Each corner of the rail dolly runs on a two-wheeled bogie that swivels on an upright 12 mm kingpin. Design the block that joins the kingpin to the bogie's two side plates.

Datum: wheel-axle height, on the kingpin's axis; x along the rail. The pin turns in two 6001 bearings (12 × 28 × 8 mm), whose outer faces lie at z 42 and 88. The side plates' inner faces are at y ±18. They have M5 screw holes at x ±21, z 50 and 80, and 6 mm dowel holes at x ±21, z 65. The wheels are 92 mm across their flanges, with axles at x ±52.

A bogie carries up to 380 N, and 77 N sideways at the rail, 43 mm below the axles. Both bearings of each wheel axle must end up in line. We need 240 a year.

Sideways load at the rail tries to tilt the block on its pin: 77 N × 108 mm = 8.3 N m. With the bearings' middles 38 mm apart, the lower one takes 77 × 127 / 38 = 257 N and the upper one 180 N, which is easy for a 6001. The bearings therefore go at the very ends of the block.

Length is limited by the wheels. At z 42 their flanges come within 33 mm of the pin, so the block is 56 mm long and clears them by 5 mm a side.

The important feature is the dowel holes. They are reamed right through the 36 mm width from one side, so both plates take their position from the same two bores and the axle bearings line up. At 5.98 mm they hold the dowels by a press fit.

It is milled from 6061 bar. The seats are bored 27.98 mm for a press fit, with a 24 mm bore between them that leaves a 2 mm shoulder for each bearing.

The part in build123d (millimetres):

```python
"""Bogie block. Its dowel holes are reamed right through, so that both cheeks hold their bearings in line.

z = 0 is its underside, 42 mm above the wheel axles.
"""

from build123d import *

UP = (0, 0, 1)
DOWN = (0, 0, -1)
RIGHT = (1, 0, 0)
SIDES = (-1, 1)
CUT = Mode.SUBTRACT
LEAD_IN = 0.5
PITCH = {3: 0.5, 4: 0.7, 5: 0.8, 6: 1, 8: 1.25, 10: 1.5}
BLOCK_L, BLOCK_W, BLOCK_Z, BLOCK_H = 56, 36, 42, 46
BLOCK_TOP = BLOCK_Z + BLOCK_H
CHEEK_SCREW_X = 21
CHEEK_SCREW_XY = [(s * CHEEK_SCREW_X, z) for s in SIDES for z in (BLOCK_Z + 8, BLOCK_TOP - 8)]
DOWEL_SEAT = 5.98
DOWEL_XY = [(s * CHEEK_SCREW_X, BLOCK_Z + BLOCK_H / 2) for s in SIDES]
BEARINGS = {"6001": (12, 28, 8, 17.1), "6901": (12, 24, 6, 15.8)}  # bore, outside, width, inner ring
SEATS = {size: round(sizes[1] - 0.02, 2) for size, sizes in BEARINGS.items()}  # N7


def spot(point, normal=UP):
    """A place on a face: z out of the face, and y upward if the face stands."""
    across = RIGHT if abs(normal[2]) > 0.99 else Vector(UP).cross(Vector(normal))
    return Location(Plane(point, x_dir=across, z_dir=normal))


def block(x0, x1, y0, y1, z0, z1, r=0, mode=Mode.ADD):
    """A block between its faces, with upright corners of radius r."""
    with BuildSketch(Plane.XY.offset(z0)) as plan:
        with Locations(((x0 + x1) / 2, (y0 + y1) / 2)):
            RectangleRounded(x1 - x0, y1 - y0, r) if r else Rectangle(x1 - x0, y1 - y0)
    extrude(plan.sketch, z1 - z0, dir=UP, mode=mode)


def centred(length, width, z0, z1, r=0, mode=Mode.ADD):
    block(-length / 2, length / 2, -width / 2, width / 2, z0, z1, r, mode)


def drill(places, d, depth):
    with Locations(*places):
        Cylinder(d / 2, depth, align=(Align.CENTER, Align.CENTER, Align.MAX), mode=CUT)


def cone(places, mouth, d):
    with Locations(*places):
        Cone(d / 2, mouth / 2, (mouth - d) / 2, align=(Align.CENTER, Align.CENTER, Align.MAX), mode=CUT)


def tap(places, m, depth, spare=3):
    """A blind tapped hole, drilled some pitches deeper than its thread."""
    drill(places, m, depth)
    drill(places, m - PITCH[m], depth + spare * PITCH[m])


def seat(places, d, depth):
    """A bore that fits, with its lead-in."""
    drill(places, d, depth)
    cone(places, d + 2 * LEAD_IN, d)


_, outside, width, _ = BEARINGS["6001"]
with BuildPart() as pivot:
    centred(BLOCK_L, BLOCK_W, 0, BLOCK_H, 1)
    drill([spot((0, 0, BLOCK_H))], outside - 4, BLOCK_H)
    seat([spot((0, 0, BLOCK_H)), spot((0, 0, 0), DOWN)], SEATS["6001"], width)
    tap([spot((x, s * BLOCK_W / 2, z - BLOCK_Z), (0, s, 0)) for x, z in CHEEK_SCREW_XY for s in SIDES], 5, 13.5)
    seat([spot((x, s * BLOCK_W / 2, z - BLOCK_Z), (0, s, 0)) for x, z in DOWEL_XY for s in SIDES], DOWEL_SEAT, BLOCK_W)

result = pivot.part
```
